A folding boat ladder needs a catch that holds its lower half up under way. Take the axis of the fixed upper rail, a 22 mm upright tube, as datum. Folded, the lower rail, also 22 mm, stands 40 mm in front of it, leaning about 4 degrees toward it at the top. It arrives from the front and may come in a little off centre. A swimmer in the water has to pull it free with one hand, 50 N at most. When the ladder is down, the catch should turn out of the climber's way, toward the hull 118 mm behind the rail, and stay where it's put. About 180 mm of bare rail is available. The rail can't be drilled. Salt, sun, 20,000 a year.

One moulding does both jobs: a C that snaps onto the fixed rail, a 3 mm spine, and a hook that faces away from it. Glass-filled nylon, PA6-GF30, gives the jaws their spring, and nothing in it rusts.

One jaw of the C is moulded 0.6 mm tight, so the clip grips where it is left but still turns by hand.

The hook's mouth is 19 mm for a 22 mm rail, so its lips must spread 3 mm to let the rail in or out. That takes about 30 N sideways at the lip: a 3 x 11 mm section bends round a 13 mm radius, and damp PA6-GF30 has a modulus of about 5,500 MPa. With friction, I estimate a pull of 20 to 30 N at the clip's height to free the rail, to be tested against the 50 N. Flares at 45 degrees lead in a rail that comes off centre. The hook's seat is 23 mm: over the clip's 11 mm height, a rail leaning 4 degrees takes up nearly 22.9 mm. The faces have 0.6 degrees of draft from mid-height, where the mould parts.

The part in FreeCAD (millimetres):

```python
"""Clip. A C that stays on the upper rail, a spine, and a hook that catches the folded lower rail."""

from math import acos, atan2, cos, degrees, radians, sin, sqrt, tan
import FreeCAD as App
import Part
from FreeCAD import Vector

TUBE = 22
R = TUBE / 2
CLIP_H = 11
CLIP_REACH = 40
CLIP_WALL = 3
CLIP_LIP = 4.4
CLIP_FLARE = 2
HOOK_FLARE, HOOK_ANGLE = 6.5, 45  # the hook's lips lead in a rail that comes off centre
CLIP_WRAP, CLIP_MOUTH = 23, 19  # degrees that the C's jaws reach past the rail's middle, and the hook's opening
CLIP_PRESS, CLIP_SEAT = 0.6, 23  # the C's jaw on the far side from the hook is drawn free, so far into the upper rail; the hook is loose round the lower rail
DRAFT = 0.6
FILLET = 0.6

seat, lip = CLIP_SEAT / 2, CLIP_LIP / 2
hook_x = CLIP_MOUTH - seat + lip
hook_y = sqrt((seat + lip) ** 2 - hook_x**2)


# A bend is an arc of the outline: x, y, radius, and the direction in degrees that the outline faces at its end.
# It starts in the direction where the last bend ended. A hollow has a negative radius, a sharp inner corner has none.
def flared_lip(x, y, angle, flare, end):
    """A rounded lip that starts at x, y and runs out at the angle."""
    tip_x, tip_y = x + flare * cos(radians(angle)), y + flare * sin(radians(angle))
    return [(x, y, lip, angle - 90), (tip_x, tip_y, lip, angle + 90), (x, y, lip, end)]


def jaw_corner(grip):
    """The directions from the jaw's middle and from its lip's middle to the corner between them."""
    outer, middle = grip + CLIP_WALL, grip + lip
    from_jaw = acos((middle**2 + outer**2 - lip**2) / (2 * middle * outer))
    from_lip = acos((outer**2 - middle**2 - lip**2) / (2 * middle * lip))
    return 90 - CLIP_WRAP + degrees(from_jaw), 90 - CLIP_WRAP + degrees(from_lip)


def point(bend, angle, inset, z):
    """The point of a bend that faces the angle, moved into the clip by the inset."""
    x, y, radius, _ = bend
    return Vector(x + (radius - inset) * cos(radians(angle)), y + (radius - inset) * sin(radians(angle)), z)


# the outline, counterclockwise: jaws, spine, hook
wrap_x, wrap_y = sin(radians(CLIP_WRAP)), cos(radians(CLIP_WRAP))

# inside of the C, and its upper jaw
grip = R - CLIP_PRESS
bends = [(grip - R, 0, -grip, 0), (0, 0, -R, -90 - CLIP_WRAP)]
ring_angle, lip_angle = jaw_corner(R)
outer = R + CLIP_WALL
bends += flared_lip((R + lip) * wrap_x, (R + lip) * wrap_y, 25, CLIP_FLARE, lip_angle)
bends.append((outer * cos(radians(ring_angle)), outer * sin(radians(ring_angle)), 0, ring_angle))

# fillets between the spine and the two rings
fillet_x = FILLET - R
angle = acos(fillet_x / (outer + FILLET))
bends.append((0, 0, outer, degrees(angle)))
bends.append((fillet_x, (outer + FILLET) * sin(angle), -FILLET, 0))

middle_x, outer = seat - R, seat + CLIP_WALL
angle = acos((fillet_x - middle_x) / (outer + FILLET))
bends.append((fillet_x, CLIP_REACH - (outer + FILLET) * sin(angle), -FILLET, -degrees(angle)))

# hook
side = radians(-HOOK_ANGLE)
ring_angle = side + acos((hook_x * cos(side) + hook_y * sin(side) + lip) / outer)
bends.append((middle_x, CLIP_REACH, outer, degrees(ring_angle)))
bends.append((middle_x + outer * cos(ring_angle), CLIP_REACH + outer * sin(ring_angle), 0, -HOOK_ANGLE))
bends += flared_lip(
    middle_x + hook_x, CLIP_REACH + hook_y, 90 - HOOK_ANGLE, HOOK_FLARE, 180 + degrees(atan2(hook_y, hook_x))
)[1:]
bends.append((middle_x, CLIP_REACH, -seat, 0))

angle = acos((CLIP_WALL - lip) / lip)
bends += flared_lip(-R - lip, CLIP_REACH + hook_y, 90 + HOOK_ANGLE, HOOK_FLARE, 180 + degrees(angle))
bends.append((-R - CLIP_WALL, CLIP_REACH + hook_y - lip * sin(angle), 0, 180))

# lower jaw of the C
ring_angle, lip_angle = jaw_corner(grip)
outer = grip + CLIP_WALL
bends.append((grip - R, 0, outer, 360 - ring_angle))
bends.append(
    (grip - R + outer * cos(radians(ring_angle)), -outer * sin(radians(ring_angle)), 0, 360 - lip_angle)
)
bends += flared_lip(
    grip - R + (grip + lip) * wrap_x, -(grip + lip) * wrap_y, 360 - 25, CLIP_FLARE, 450 + CLIP_WRAP
)

# the clip, drafted both ways from its middle
inset = CLIP_H / 2 * tan(radians(DRAFT))
faces = []
for z in (-CLIP_H / 2, CLIP_H / 2):
    edges = []
    start = bends[-1][3] - 360
    for i, bend in enumerate(bends):
        x, y, radius, end = bend
        middle, rim = point(bend, start, 0, 0), point(bend, start, inset, z)

        # straight side from the last bend
        last_middle, last_rim = point(bends[i - 1], start, 0, 0), point(bends[i - 1], start, inset, z)
        if (rim - last_rim).Length > 1e-6:
            faces.append(Part.Face(Part.makePolygon([last_middle, middle, rim, last_rim, last_middle])))
            edges.append(Part.makeLine(last_rim, rim))

        turn = end - start
        faces.append(Part.makeLine(middle, rim).revolve(Vector(x, y, 0), Vector(0, 0, turn), abs(turn)))
        edges.append(Part.Arc(rim, point(bend, start + turn / 2, inset, z), point(bend, end, inset, z)).toShape())
        start = end
    faces.append(Part.Face(Part.Wire(edges)))

result = Part.Solid(Part.Shell(faces))
Part.show(result)
```
